The electronics and the pump above them give up to 750 W to an aluminium plate, 12 mm thick. Water has to carry it away; this is the line through the plate.

The datum is the centre of a 50 mm cable opening in the plate. Both connections are on the same side: their unions take the line's ends 278 mm in front of the datum, 47.5 mm to the left and to the right. The unions will be bored to suit you. The line has to go round the opening. On the right, bolt holes begin 57 mm from the centre line. Its bed is milled from the plate's underside to your size, and the line must not stand out of the plate.

Customers supply 3 L/min at 10 to 25 °C and up to 4 bar. Keep the pressure loss in the line under 0.2 bar. There are electronics below, so no joints inside the plate. 400 a year.

A single bent tube has no joint over the electronics. It is 304L, which stands tap and cooling water.

The tube is 8 mm outside with a 1 mm wall. Its 6 mm bore gives 50 cm³/s / 0.283 cm² = 1.8 m/s, and about 0.06 bar is lost over the 705 mm length. The water warms by 750 / (0.05 × 4,190) = 3.6 K. At 4 bar the wall carries little more than 1 MPa.

The shape is one U: two straight legs of 278 mm and a half circle of 47.5 mm radius round the opening. That radius is nearly six diameters, so the tube bends without wrinkling. Its inner edge passes 18.5 mm from the opening, and its outer edge stays over 5 mm from the bolt holes.

At 8 mm it also sinks fully into a 12 mm plate and leaves metal over it.

The model, in FreeCAD:

```python
"""Water pipe."""

import FreeCAD as App
import Part
from FreeCAD import Vector

FEED_AT = (18.5, 97)
WATER_X = (-29, 66)
WATER_END = -222
PIPE_D = 8
PIPE_WALL = 1
BEND_R, BEND_AT = (WATER_X[1] - WATER_X[0]) / 2, (sum(WATER_X) / 2, FEED_AT[1])
G14 = (13.16, 1.337)
WATER_FITTING = (10, G14[0], 7, 17, 21, 3)
UNION_L = 23
UNION_SOCKET = 6
UNION_Y = WATER_END + sum(WATER_FITTING[4:])
PIPE_LEG = BEND_AT[1] - (UNION_Y + UNION_L - UNION_SOCKET)


def pipe_section(y):
    center = Vector(-BEND_R, y, 0)
    circles = [
        Part.Wire(Part.makeCircle(r, center, Vector(0, 1, 0)))
        for r in (PIPE_D / 2, PIPE_D / 2 - PIPE_WALL)
    ]
    return Part.makeFace(circles, "Part::FaceMakerBullseye")


leg = pipe_section(-PIPE_LEG).extrude(Vector(0, PIPE_LEG, 0))
bend = pipe_section(0).revolve(Vector(0, 0, 0), Vector(0, 0, -1), 180)
pipe = bend.multiFuse([leg, leg.translated(Vector(2 * BEND_R, 0, 0))]).removeSplitter()

result = pipe
Part.show(result)
```
